The robot's neck shows a bare metal hub between body and head. Design a cover for it, 30 a year, white like the head.

Measure from the hub's lower face, on its axis, z up. The hub is 103.6 mm across and 37 mm high. It has three radial M3 threads at z 20: one at the front and the others 120 degrees to each side. The head sits on the hub's top with a flat foot 110 mm across. Just below the screws the neck passes through a fixed ring with a 116 mm hole, and hub, cover and head turn in it by 90 degrees either way. Nothing may rub there, screw heads included.

The cover goes on from above, before the head. It carries no load beyond a finger's push, indoors.

A plain sleeve does the job, and sintered PA12 takes the same filler and paint as the head.

The outside is 110 mm, so it runs on from the head's foot without a step and leaves 3 mm to the fixed ring. The bore is 104.2 mm, which slides over the hub with 0.3 mm all round and leaves a 2.9 mm wall.

The sleeve ends at z 36.3, 0.7 mm below the hub's top, and starts at z 1, so it cannot stand proud of the hub's lower face. The ends are chamfered 0.6 mm. A top level with the hub's would leave no room for error under the head's foot: sintering can be out by 0.3 mm, the screw holes give 0.2 mm of play and paint adds about 0.1 mm, so the sleeve could stand 0.6 mm above the hub and keep the head from seating on it. Ending at z 36.3, it stays 0.1 mm clear of the foot even then. The price is a thin dark line under the head, nominally 0.7 mm high.

Three 3.4 mm holes take the M3 screws. Each has a 6.4 mm seat, 0.5 mm deep, which gives the button head a flat on the round surface. The head still stands about 1.2 mm proud, and clears the ring's hole by nearly 2 mm.

The model, in CadQuery:

```python
"""Collar."""

import math
import cadquery as cq

COLLAR_D = 110
HEAD_Z = 851
BOWL_FOOT = -110
POST_TOP = 650
NECK_PLATE_T = 4
NECK_Z = POST_TOP + NECK_PLATE_T
SPINDLE_TOP = 50
HUB_Z = NECK_Z + SPINDLE_TOP
HUB_D = 103.6
HUB_H = HEAD_Z + BOWL_FOOT - HUB_Z
COLLAR_SCREW_Z = 20
CLEAR = {3: 3.4, 4: 4.5, 5: 5.5, 6: 6.6, 12: 12.5}
UP = (0, 0, 1)


def sin(degrees):
    return math.sin(math.radians(degrees))


def cos(degrees):
    return math.cos(math.radians(degrees))


def radial(angle, r, z):
    return cq.Plane((r * cos(angle), r * sin(angle), z), UP, (cos(angle), sin(angle), 0))


def sleeve(bore, d, z0, z1, c=0.3):
    return (
        cq.Workplane("XY", origin=(0, 0, z0))
        .circle(d / 2)
        .circle(bore / 2)
        .extrude(z1 - z0)
        .faces("|Z")
        .edges()
        .chamfer(c)
    )


COLLAR_SCREWS = [radial(a, HUB_D / 2 + 4, COLLAR_SCREW_Z) for a in (-90, 30, 150)]


def make_collar():
    collar = sleeve(HUB_D + 0.6, COLLAR_D, 1, HUB_H - 0.7, 0.6)  # stays below the hub's top, where the head seats
    for screw in COLLAR_SCREWS:
        collar = (
            collar.copyWorkplane(cq.Workplane(screw))
            .pushPoints([(0, 0)])
            .cboreHole(CLEAR[3], 6.4, 1.3, depth=5)
        )
    return collar


result = make_collar()
```
